- Holds one end of a robot's cross shaft against a side wall, and slides to tension a track.
- Bearing: self-aligning bronze ball in a steel race, 25.4 mm outside, 9.9 wide. The ball stands 1.4 mm out of each side.
- Datum: shaft axis and the wall's inner face.
- Wall: slots for four M4 screws on a 24 mm square round the axis; travel ±5.6 mm.
- An M4 jack screw comes from the rear wall, level with the axis, 5 mm in from the side wall. The rear wall stands 32 mm behind the axis.
- A chain pulls the shaft 30 mm in from the wall; a clutch turns 20.9 mm in. The nearer the bearing to the chain, the less the shaft bends.
- Gear frame starts 24 mm ahead of the axis and is moved along with it. Its jack screw pushes on this part, 14.5 mm in from the wall and 8 mm above the axis.
- Radial load up to 1.4 kN; up to 70 °C.
- Yearly need: 200.

Shaft bending decides the depth. I make the block 19 mm thick and open the seat on its inner face, so the bearing's centre lies 16 mm from the chain and the ball still clears the clutch by 0.5 mm.

Milled 6061-T6 suits 200 a year. The seat is bored to 25.35 H6 and 9.9 mm deep, against a shoulder with a 19 mm bore. A nominal race keeps at least 0.037 mm of interference. Warming by 50 °C opens the seat by about 0.015 mm against the steel, so it stays tight. Only this fit holds the race inboard, which is the price of having no retaining ring.

The outline is 43 × 37 mm. It reaches 24 mm behind the axis, so at full travel 2.4 mm remains to the rear wall. Four M4 threads, 9 mm long, face the side wall. The jack screw's thread enters from the rear and passes the seat by 2.1 mm.

The model, in OpenSCAD:

```openscad
/* Bearing block. Slides on a side wall, and brings its bearing close to the chain. A jack screw from the rear wall draws it aft to tension the track.
The shaft axis is z, and x points forward. z = 0 is the inner face, where the seat opens; the side wall's inner face lies on z = 19. */

$fn = 96;
eps = 0.01;

RACE_W = 9.9;
BLOCK_REAR = 24;
BLOCK_FRONT = 19;
BLOCK_H = 37;
BLOCK_T = 19;
BLOCK_SEAT = 25.35;  // the seat is a press fit on the 1 inch race, and stays one when warm
BLOCK_BORE = 19;
BLOCK_THREAD_L = 9;
CHAMFER = 0.5;
TUB_W = 200;
WALL = 3.04;
BLOCK_PITCH = 24;
TRACK_JACK_X = 92;  // rear wall
WALL_X = TUB_W / 2 - WALL;
FRAME_R = 4;
BLOCK_X = WALL_X - BLOCK_T;
SIDES = [-1, 1];

// The four points of a rectangular hole pattern.
function corners(pitch, centre = [0, 0]) =
    [for (s = SIDES, t = SIDES) [centre[0] + s * pitch[0] / 2, centre[1] + t * pitch[1] / 2]];

BLOCK_HOLES = corners([BLOCK_PITCH, BLOCK_PITCH]);

module bearing_block_outline() {
    offset(r = FRAME_R)
        translate([-BLOCK_REAR + FRAME_R, -BLOCK_H / 2 + FRAME_R])
            square([BLOCK_REAR + BLOCK_FRONT - 2 * FRAME_R, BLOCK_H - 2 * FRAME_R]);
}

module bearing_seat() {
    translate([0, 0, -eps]) {
        cylinder(d = BLOCK_SEAT, h = RACE_W + eps);
        cylinder(r1 = BLOCK_SEAT / 2 + CHAMFER + eps, r2 = BLOCK_SEAT / 2 - eps, h = CHAMFER + 2 * eps);
    }
}

// A hole of the given depth, down from z = 0.
module blind_hole(d, depth) {
    translate([0, 0, -depth])
        cylinder(d = d, h = depth + eps);
}

difference() {
    linear_extrude(BLOCK_T)
        bearing_block_outline();
    translate([0, 0, -eps])
        cylinder(d = BLOCK_BORE, h = BLOCK_T + 2 * eps);
    bearing_seat();
    for (p = BLOCK_HOLES)  // M4
        translate([p[0], p[1], BLOCK_T]) {
            blind_hole(4, BLOCK_THREAD_L);
            blind_hole(3.3, BLOCK_THREAD_L + 3);
        }
    translate([0, 0, TRACK_JACK_X - BLOCK_X])  // M4, for the jack screw
        rotate([0, -90, 0])
            cylinder(d = 4, h = BLOCK_REAR + eps);
}
```
